A pool skimmer's debris basket is lifted out by one wet hand, from the pool's edge. Design the grip across its top.

- Two screw posts, 6.4 mm across at their tops and cored for ST2.9 thread-forming screws, stand 320 mm apart on the basket. Heights are measured from their tops.
- The basket's rim lies 10.5 mm below; the shut lid's ribs lie 18 mm above.
- The surrounding hatch leaves 333 mm end to end.
- Fore and aft there is room for 30 mm.
- The loaded basket weighs 1.5 kg, so 15 N at mid-span.
- Chlorinated water, and sun only when the lid is open.
- One per machine, 20,000 a year.

The hatch is shallow, so a swinging bail would need room that isn't there. A fixed bar across the basket does, and the hand reaches under it from either side.

A flat bar over 320 mm would bend too much, so I make it a channel, open below: 20 mm wide, with a 2.5 mm top and 2 mm sides that reach 10 mm down. At 15 N in the middle the moment is 15 x 320 / 4 = 1200 N mm. With a section of about 1150 mm⁴ the stress at the lower edge is some 9 MPa, which polypropylene bears easily. It will spring up to about 7 mm, and that does no harm.

The upper edges are rounded to 1.5 mm for the hand. But the fingers lift on the lower edges of the 2 mm sides, and square edges would press into them under the 15 N. So each side has a radius of 0.8 mm on both its lower edges, which leaves 0.4 mm flat between them. The mould parts 0.8 mm up the outer faces, which keeps its flash off these edges. The channel runs out open at both ends, so the posts fit between its sides, and one screw from above holds each end. The sides stop at the screws: if they ran on into the top's rounded corners, they would end in sharp tips. The sides lean 3.5 degrees, because core and cavity shut on each other at those ends. Overall it is 330 mm long.

The model, in build123d:

```python
"""Basket handle. A channel across the basket; z = 0 lies on the posts."""

import math
from build123d import *

WALL = 2.5
DRAFT = 1
SHUT_DRAFT = 3.5  # on the edges of openings, where the mould's halves shut on each other
CLEAR = 3.3
SIDES = (1, -1)  # port, starboard
SEAM = 120
HANDLE_Y = 160
HANDLE_Z = 133
HANDLE_W = 20
DOWN = (Align.CENTER, Align.CENTER, Align.MAX)


def tan(angle):
    return math.tan(math.radians(angle))


def outline(corners, plane=Plane.XY):
    """A sketch through corners (u, v), or (u, v, radius) where they are round."""
    if sum(a[0] * b[1] - a[1] * b[0] for a, b in zip(corners, [*corners[1:], corners[0]])) < 0:
        corners = corners[::-1]
    with BuildSketch(plane) as sketch:
        Polygon(*[c[:2] for c in corners], align=None)
        for corner in corners:
            if len(corner) > 2:
                fillet(sketch.vertices().sort_by_distance((*corner[:2], 0))[0], corner[2])
    return sketch.sketch


def oblong(u0, u1, v0, v1, radius, plane=Plane.XY):
    with BuildSketch(plane) as sketch:
        with Locations(((u0 + u1) / 2, (v0 + v1) / 2)):
            if radius > 0:
                RectangleRounded(abs(u1 - u0), abs(v1 - v0), radius)
            else:
                Rectangle(abs(u1 - u0), abs(v1 - v0))
    return sketch.sketch


def level(z):
    """The largest level face at that height."""
    return faces().filter_by(Plane.XY).filter_by_position(Axis.Z, z - 0.01, z + 0.01).sort_by(SortBy.AREA)[-1]


def drawn(sketch, start, end, draft=DRAFT, mode=Mode.ADD, plane=Plane.XY, at=((0, 0),), root=0, tip=0):
    """A pad or pocket that has the sketch's size at start, and narrows by the draft on its way to end; one at each shift.
    root: the radius with which it runs into the wall that it stands on; tip: the radius of the edges at its end."""
    with BuildPart() as feature:
        extrude(sketch, amount=abs(end - start), taper=draft)
        if tip:
            fillet(feature.faces().sort_by(Axis.Z)[-1].edges(), tip)
        if root:
            foot = sketch.bounding_box()
            with Locations(foot.center()):
                Box(foot.size.X + 4 * root, foot.size.Y + 4 * root, 1, align=DOWN)
            fillet(level(0).inner_wires()[0].edges(), root)
            with Locations(foot.center()):
                Box(foot.size.X + 4 * root, foot.size.Y + 4 * root, 1, align=DOWN, mode=Mode.SUBTRACT)
        if end < start:
            mirror(about=Plane.XY, mode=Mode.REPLACE)
    with Locations(*[Pos(*shift) * plane.offset(start).location for shift in at]):
        add(feature.part, mode=mode)


def pad(u0, u1, v0, v1, radius, start, end, draft=DRAFT, mode=Mode.ADD, plane=Plane.XY, at=((0, 0),), root=0, tip=0):
    drawn(oblong(u0, u1, v0, v1, radius), start, end, draft, mode, plane, at, root, tip)


def turned(profile, places=((0, 0, 0),), mode=Mode.ADD):
    """A round feature from its half section (radius, height), at each of the places."""
    with BuildPart() as feature:
        revolve(outline(profile, Plane.XZ), Axis.Z)
    with Locations(*places):
        add(feature.part, mode=mode)


def post(d, start, end, places, draft=DRAFT, mode=Mode.ADD, root=0):
    """A round boss or hole that is d across at end, and widens by the draft toward start; root: the radius there."""
    r, sunk = d / 2 + abs(end - start) * tan(draft), start + math.copysign(0.2, start - end)
    foot = [(0, sunk), (r + root, sunk), (r + root, start), (r, start, root)] if root else [(0, start), (r, start)]
    turned([*foot, (d / 2, end), (0, end)], places, mode)


def hole(d, start, end, places=((0, 0, 0),)):
    post(d, start, end, places, 0, Mode.SUBTRACT)


half, w, low = HANDLE_Y + 5.2, HANDLE_W / 2, SEAM + WALL + 0.5 - HANDLE_Z
with BuildPart() as handle:
    pad(-w, w, -half, half, 4, low, WALL, SHUT_DRAFT)
    fillet(handle.edges().group_by(Axis.Z)[-1], 1.5)
    pad(-w + 2, w - 2, -half - 2, half + 2, 0, low, 0, SHUT_DRAFT, Mode.SUBTRACT)
    for side in SIDES:  # the channel's sides stop at the screws, short of the top's rounded corners
        pad(-w - 1, w + 1, side * HANDLE_Y, side * (half + 2), 0, low, 0, SHUT_DRAFT, Mode.SUBTRACT)
    fillet(handle.edges().group_by(Axis.Z)[0].filter_by(lambda edge: edge.length > HANDLE_Y), 0.8)  # the fingers lift here
    hole(CLEAR, 0, WALL, [(0, s * HANDLE_Y) for s in SIDES])

result = handle.part
```
